One piece must tie a robot's two side frames together and carry its electronics, indoors, 20 a year. Measured x and up from the middle of the waist plate's top, it meets the side frames' M4 screws (±102; 23, 98, 210, 274), covers screwed on from behind with 2.9 mm screws (±20, 272; ±52, 138; ±114, 128; ±22, 113; ±82, 86; ±82, 18) and the collar plate above 293; in front a power board (±68, 17 and 91; 8, 71), computer (±45, 198 and 254), speaker (±25, 160), brake resistor (90, 108 and 164) and two 40 mm fans centred on ±74, 198; behind a battery socket (±25, 188; its cable's 7 mm bush 15, 185.5) and fuse holder (2 and 30, 214), all on M3. Five fuses are pulled from behind (56 and −48, 32; 53, −61 and 24, 76), harnesses cross near ±48, 270, and each shoulder can twist its frame sideways with 110 N m.

Everything here lies in one plane, so a flat plate does both jobs. It braces the frames in its own plane: 110 N m over the 251 mm between the outermost side screws is about 440 N.

I take 8 mm of 6061. That gives the M3 screws full-depth threads without nuts. Before its openings the plate weighs 212 × 285 × 8 mm × 2.7 g/cm³ = 1.3 kg; steel would weigh 3.8.

The outline and the large openings are laser-cut, which needs no tooling at 20 a year. The small screw holes are drilled afterwards, and those for the units are tapped.

Two ears widen the plate to 242 mm, only where the cover screws at ±114 need it. The fuses get windows of 12 × 20 mm, the fans 38 mm holes, and the harnesses two rounded slots of 38 × 17 mm.

The part in CadQuery (millimetres):

```python
"""Chest frame. It braces the side frames, and is the tray of the boards. Its y is the height above the floor; the waist plate's top lies at 1012."""

import cadquery as cq

CLEARANCE = {3: 3.4, 4: 4.5}  # ISO 273 medium
CABLE_BORE = 7
WAIST_Z, WAIST_T = 1000, 12
SIDE_FRAME_X, SIDE_FRAME_EDGE = 106, 102
SIDE_FRAME_FRONT = (1035, 1110, 1222, 1286)
PLATE_T = 8  # chest, back and collar plates
BATTERY_SOCKET_Z = 1192
BATTERY_SOCKET_SCREWS = [(-25, 8), (25, 8)]
BATTERY_SOCKET_LEAD = (15, 1197.5)
CHEST_WAY_AT = [(-48, 1282.5), (48, 1282.5)]
CHEST_WAY_SIZE = (38, 17)
POWER_BOARD_Z = 1066
POWER_BOARD_HOLES = [(x, y) for x in (-68, 68) for y in (-37, 37)] + [(8, 17)]  # the fifth post backs the screw terminals
FUSES = {"LEG_L": (56, -22), "LEG_R": (-48, -22), "ARM_L": (53, 22), "ARM_R": (-61, 22), "NECK": (24, 22)}  # on the board's back
FUSE_WINDOW = (12, 20)  # in the chest frame: the fuses are pulled from the battery bay
LOGIC_FUSE_AT = (16, 1226)
LOGIC_FUSE_SCREWS = [(-14, 0), (14, 0)]
BRAKE_RESISTOR_AT = (90, 1148)
BRAKE_RESISTOR_SCREWS = [(0, -28), (0, 28)]
COMPUTER_Z = 1238
COMPUTER_SCREWS = [(x, y) for x in (-45, 45) for y in (-28, 28)]
FAN_AT = [(-74, 1210), (74, 1210)]
FAN_SIZE = 40
FAN_SCREWS = [(-16, -16), (16, 16)]
SPEAKER_Z = 1172
SPEAKER_SCREWS = [(-25, 0), (25, 0)]
CHEST_POSTS, RIB_POSTS, BELLY_POSTS = [(20, 1284), (52, 1150)], [(114, 1140), (22, 1125)], [(82, 1098), (82, 1030)]


def both_sides(points):
    return [(side * x, y) for x, y in points for side in (1, -1)]


def symmetric(half):
    """An outline from its half at +x."""
    return [*half, *((-x, y, radius) for x, y, radius in reversed(half))]


def raised(spots, x, z):
    return [(x + u, z + v) for u, v in spots]


x, low = SIDE_FRAME_X, WAIST_Z + WAIST_T + 1
corners = symmetric([(x, low, 10), (x, 1118, 8), (121, 1130, 6), (121, 1150, 6), (x, 1162, 8), (x, 1298, 3)])

plate = cq.Workplane("XY").polyline([c[:2] for c in corners]).close().extrude(PLATE_T)
for u, v, radius in corners:
    plate = plate.edges(cq.selectors.NearestToPointSelector((u, v, PLATE_T / 2))).fillet(radius)

fuse_windows = (
    cq.Workplane("XY")
    .pushPoints(raised(FUSES.values(), 0, POWER_BOARD_Z))
    .rect(*FUSE_WINDOW)
    .extrude(PLATE_T)
    .edges("|Z")
    .fillet(4)
)

screws = (
    raised(BATTERY_SOCKET_SCREWS, 0, BATTERY_SOCKET_Z)
    + [spot for at in FAN_AT for spot in raised(FAN_SCREWS, *at)]
    + raised(POWER_BOARD_HOLES, 0, POWER_BOARD_Z)
    + raised(COMPUTER_SCREWS, 0, COMPUTER_Z)
    + raised(SPEAKER_SCREWS, 0, SPEAKER_Z)
    + raised(LOGIC_FUSE_SCREWS, *LOGIC_FUSE_AT)
    + raised(BRAKE_RESISTOR_SCREWS, *BRAKE_RESISTOR_AT)
)

plate = (
    plate.cut(fuse_windows)
    .pushPoints(CHEST_WAY_AT).slot2D(*CHEST_WAY_SIZE).cutBlind(PLATE_T)
    .pushPoints([BATTERY_SOCKET_LEAD]).circle(CABLE_BORE / 2).cutBlind(PLATE_T)
    .pushPoints(FAN_AT).circle((FAN_SIZE - 2) / 2).cutBlind(PLATE_T)
    .pushPoints(both_sides([(SIDE_FRAME_EDGE, z) for z in SIDE_FRAME_FRONT])).circle(CLEARANCE[4] / 2).cutBlind(PLATE_T)
    .pushPoints(both_sides(CHEST_POSTS + RIB_POSTS + BELLY_POSTS)).circle(CLEARANCE[3] / 2).cutBlind(PLATE_T)
    .pushPoints(screws).circle(3 / 2).cutBlind(PLATE_T)
)

result = plate
```
